Please draw the anticlockwise propeller of a toy quadcopter; 200,000 a year. Heights are from the top of its steel shaft.

The shaft ends in a hexagon, 3 mm across flats and 7.8 mm long, with an M1.6 thread 3.8 mm deep in its top. The screw is M1.6 x 8 with a 3.2 mm head. The hexagon comes up through a 6.6 mm hole in the body, and the body's hump beside it rises to 1.8 mm below the datum. The next rotors' axes are 144 mm away. A guard's rim, with its top 4.4 mm above the datum, starts 76 mm from the axis and can be pushed inward and up in a bump.

It must lift 0.42 N at 6,100 rpm on no more than 5.1 mN m. It will hit furniture and fingers, so it must bend and have no sharp edges. A clockwise version exists; this one is marked by one dot.

Lift wants diameter: 136 mm gives 0.10 × 1.2 × 101.7² × 0.136⁴ = 0.42 N and leaves 8 mm to the next disc and 8 mm to the rim.

Polypropylene bends when it hits something. It has strength to spare: spinning pulls the blade's root with about 900 × 43²/2 = 0.8 MPa. The blades are about 1 mm thick over most of their length, with round edges of 0.8 mm. The chord is 21 mm at a radius of 20 mm and narrows outward, while the pitch falls from 17° there to 10° near the tip, as the air's angle does.

A tall hub lifts the blades at least 7 mm above the datum, clear of the hump and the resting rim. It reaches 6.9 mm down over the hexagon. The socket tapers by 0.6° a side to leave the mould and ends 0.05 mm a side clear of the hexagon. The screw sits in a 3.7 mm well on 5 mm of solid hub, with 3 mm of thread in the shaft. One pip stands on each blade.

The part in build123d (millimetres):

```python
"""Propeller A. The anticlockwise propeller."""

import math
from functools import cache
from build123d import *

DRAFT_ANGLE = 0.7
DRAFT = math.tan(math.radians(DRAFT_ANGLE))
MARK_H = 0.25
PIP_D, PIP_PITCH = 1.2, 2  # one pip on each blade; the clockwise propeller has two on each
PROP_SCREW_D = 1.6
SHAFT_AF = 3
SHAFT_TOP = 18.5
HUB_TOP, HUB_FOOT, HUB_D, HUB_FOOT_D, HUB_WELL_D, HUB_WELL_Z = 33.5, 11.6, 6.2, 5.2, 3.9, SHAFT_TOP + 5
BLADE = [(0, 6, -6, 1.9, 1.9, 1, 1.6), (3, 6, -6.2, 1.6, 2.3, 1, 1.6), (6, 6, -7.1, 1.3, 2.9, 1, 1.5), (10, 6, -9.4, 1.1, 4.1, 1.1, 1.3),
         (14, 5.9, -11.9, 1, 5.4, 1.3, 1.2), (17.5, 5.9, -14, 1, 6.5, 1.4, 1.1), (20.5, 5.8, -15.1, 1, 7.1, 1.5, 1),
         (24, 5.8, -14.8, 1, 6.8, 1.5, 1), (29, 5.7, -13.9, 0.9, 6.2, 1.4, 1), (36, 5.6, -12.6, 0.8, 5.3, 1.3, 1),
         (44, 5.4, -11.1, 0.7, 4.3, 1.2, 0.9), (52, 5.3, -9.5, 0.6, 3.4, 1, 0.9), (58, 5.2, -8.3, 0.5, 2.8, 0.9, 0.9),
         (62, 5.1, -7.4, 0.4, 2.4, 0.8, 0.8), (64.5, 4.9, -6.5, 0.3, 2.1, 0.7, 0.8), (66.3, 4.2, -5.2, 0.2, 1.6, 0.5, 0.8),
         (67.4, 3.1, -3.6, 0.1, 1.1, 0.3, 0.8), (68, 1.7, -1.8, 0.1, 0.6, 0.1, 0.8)]
BLADE_EDGE, BLADE_PIP_R = 0.8, 17.5


def pin(d, z0, z1, mode=Mode.ADD):
    """A plain round pin or hole along z."""
    with Locations((0, 0, (z0 + z1) / 2)):
        Cylinder(d / 2, abs(z1 - z0), mode=mode)


def cone(d0, z0, d1, z1, mode=Mode.ADD):
    """A cone along z, d0 across at z0 and d1 at z1."""
    low, high = (d0, d1) if z0 < z1 else (d1, d0)
    with Locations((0, 0, (z0 + z1) / 2)):
        Cone(low / 2, high / 2, abs(z1 - z0), mode=mode)


def boss(d, tip, root, mode=Mode.ADD):
    """A drafted boss or cored hole, d across at its tip."""
    cone(d, tip, d + 2 * DRAFT * abs(root - tip), root, mode)


def blade_sections():
    """From tip to tip: x, then (y, z) of one edge, the middle and the other edge of the camber line, and the thickness."""
    rows = [(r, (trailing + BLADE_EDGE / 2, HUB_TOP - low), (leading - BLADE_EDGE / 2, HUB_TOP - high), camber, thick)
            for r, leading, trailing, high, low, camber, thick in BLADE]
    rows = [(-r, (-b[0], b[1]), (-a[0], a[1]), camber, thick) for r, a, b, camber, thick in rows[:0:-1]] + rows
    return [(x, a, ((a[0] + b[0]) / 2, (a[1] + b[1]) / 2 + camber), b, thick) for x, a, b, camber, thick in rows]


@cache
def plain_propeller():
    """Hub and blades, turning anticlockwise. The top of the steel shaft, from which the brief measures, is at z = SHAFT_TOP = 18.5.
    The blades' edges are fully round."""
    sections = []
    for x, a, middle, b, thick in blade_sections():
        camber = Edge.make_three_point_arc(*((x, *p) for p in (a, middle, b)))
        top, bottom = ([camber @ u + Vector(way * t / 2, 0, 0).cross(camber % u) for u, t in ((0, BLADE_EDGE), (0.5, thick), (1, BLADE_EDGE))] for way in (1, -1))
        noses = [camber @ u + (camber % u) * (u - 0.5) * BLADE_EDGE for u in (0, 1)]
        sections.append(Wire([Edge.make_three_point_arc(*points) for points in (top, (top[2], noses[1], bottom[2]), bottom[::-1], (bottom[0], noses[0], top[0]))]))
    with BuildPart() as propeller:
        add(Solid.make_loft(sections))
        cone(HUB_FOOT_D, HUB_FOOT, HUB_D, HUB_TOP - 1.1)
        boss(HUB_WELL_D - 0.2, HUB_WELL_Z, HUB_TOP + 1, Mode.SUBTRACT)
        boss(PROP_SCREW_D + 0.2, HUB_WELL_Z, SHAFT_TOP, Mode.SUBTRACT)
        with BuildSketch(Plane.XY.offset(HUB_FOOT)):
            RegularPolygon(SHAFT_AF / 2 + 0.12, 6, major_radius=False)
        extrude(amount=SHAFT_TOP - HUB_FOOT, taper=0.6, mode=Mode.SUBTRACT)
    return propeller.part


def blade_pips(count, hand):
    """The mark on top of both blades, which tells the anticlockwise propeller from the clockwise one."""
    x, _, (y, z), _, thick = next(row for row in blade_sections() if row[0] == BLADE_PIP_R)
    with BuildPart() as pips:
        with PolarLocations(0, 2), Locations((x, hand * y)), GridLocations(PIP_PITCH, 0, count, 1):
            pin(PIP_D, z, z + thick / 2 + 1.5 * MARK_H)
    return pips.part


with BuildPart() as propeller:
    add([plain_propeller(), blade_pips(1, 1)])

result = propeller.part
```
